Inside a turbocharger's exhaust chamber a flap closes a bypass port. This part carries the flap and brings the turning movement in from outside, over 32 degrees. Measure from the spindle's axis and the inner end of its bush.

- Bush: 10 mm bore, 38.7 mm long. It needs 0.2 mm of play cold. The part goes in from the chamber side.
- Lever: 4 mm thick with a 10 mm hole, its inner face 39 mm out from the datum; it will be welded on there.
- Flap: its axis is 20 mm inward of the datum and 22 mm from the spindle's axis. Shut, its back lies 2.5 mm from the spindle's axis, toward the seat. Its stem is 6 mm across and 7.5 mm long and takes a 1.6 mm washer. The flap must rock slightly to find its seat.

The lever brings up to 3.5 N m, and the seat pushes back with 160 N. Exhaust is at 750 C. 20,000 a year.

Spindle and arm in one piece leave no joint in the hot gas. I investment cast it in 316 stainless steel and grind only the spindle and its shoulder, the spindle to 9.8 mm for its play in the bush.

The seat's 160 N bends the arm's root, 15.5 mm from the flap's axis, with 2.5 N m, about 54 MPa. That is low when cold, but 316 creeps at 750 C; a heat-resistant steel should replace it for long hot running.

Inside the chamber the spindle thickens to a 13 mm hub, whose shoulder stops 0.2 mm short of the bush. The arm is 13 mm wide and 4.6 mm thick, with its face 2.5 mm from the axis to meet the flap's back. Its 6.5 mm hole leaves the stem loose, and arm and washer together leave stem to spare, so the flap can rock. The spindle ends 1 mm beyond the lever, for the weld, with a 0.8 mm chamfer to lead it into the bush.

The model, in CadQuery:

```python
"""Wastegate arm. The spindle's axis is the x axis, which runs outward; the bush's inner end is at x = 88, and the seat lies toward +z."""

import cadquery as cq

GATE_X = 68
Z_SPINDLE = 57
ARM = 22
Z_SEAT = 63
FLAP_T = 3.5
STEM_D = 6
GATE_LEAD = 0.8  # chamfers that lead the spindle into its bush and the flap onto its seat
SPINDLE_D, SPINDLE_PLAY, HUB_D, ARM_T, ARM_W = 10, 0.2, 13, 4.6, 13  # 0.13 of the play is left at 650 C
BUSH_X = 88
LEVER_X = 127
LEVER_T = 4

Z_ARM = Z_SEAT - FLAP_T - Z_SPINDLE  # the arm's face that bears on the flap
stock = 0

shoulder, tip, r, lead = BUSH_X - 0.2, LEVER_X + LEVER_T + 1, (SPINDLE_D - SPINDLE_PLAY) / 2 + stock, GATE_LEAD + stock
hub_end = GATE_X - ARM_W / 2 - 2

# hub and spindle, turned about x
spindle = (
    cq.Workplane("XY")
    .moveTo(hub_end, 0)
    .lineTo(hub_end, HUB_D / 2 - 1)
    .tangentArcPoint((hub_end + 1, HUB_D / 2), relative=False)
    .lineTo(shoulder + stock, HUB_D / 2)
    .lineTo(shoulder + stock, r)
    .lineTo(tip - lead, r)
    .lineTo(tip, r - lead)
    .lineTo(tip, 0)
    .close()
    .revolve(360, (0, 0, 0), (1, 0, 0))
)

# arm, with the hole for the flap's stem
arm = (
    cq.Workplane("XY", origin=(GATE_X, 0, Z_ARM))
    .moveTo(-ARM_W / 2, 0)
    .lineTo(-ARM_W / 2, -ARM)
    .threePointArc((0, -ARM - ARM_W / 2), (ARM_W / 2, -ARM))
    .lineTo(ARM_W / 2, 0)
    .close()
    .moveTo(0, -ARM)
    .circle(STEM_D / 2 + 0.25)
    .extrude(-ARM_T)
)

result = spindle.union(arm)
```
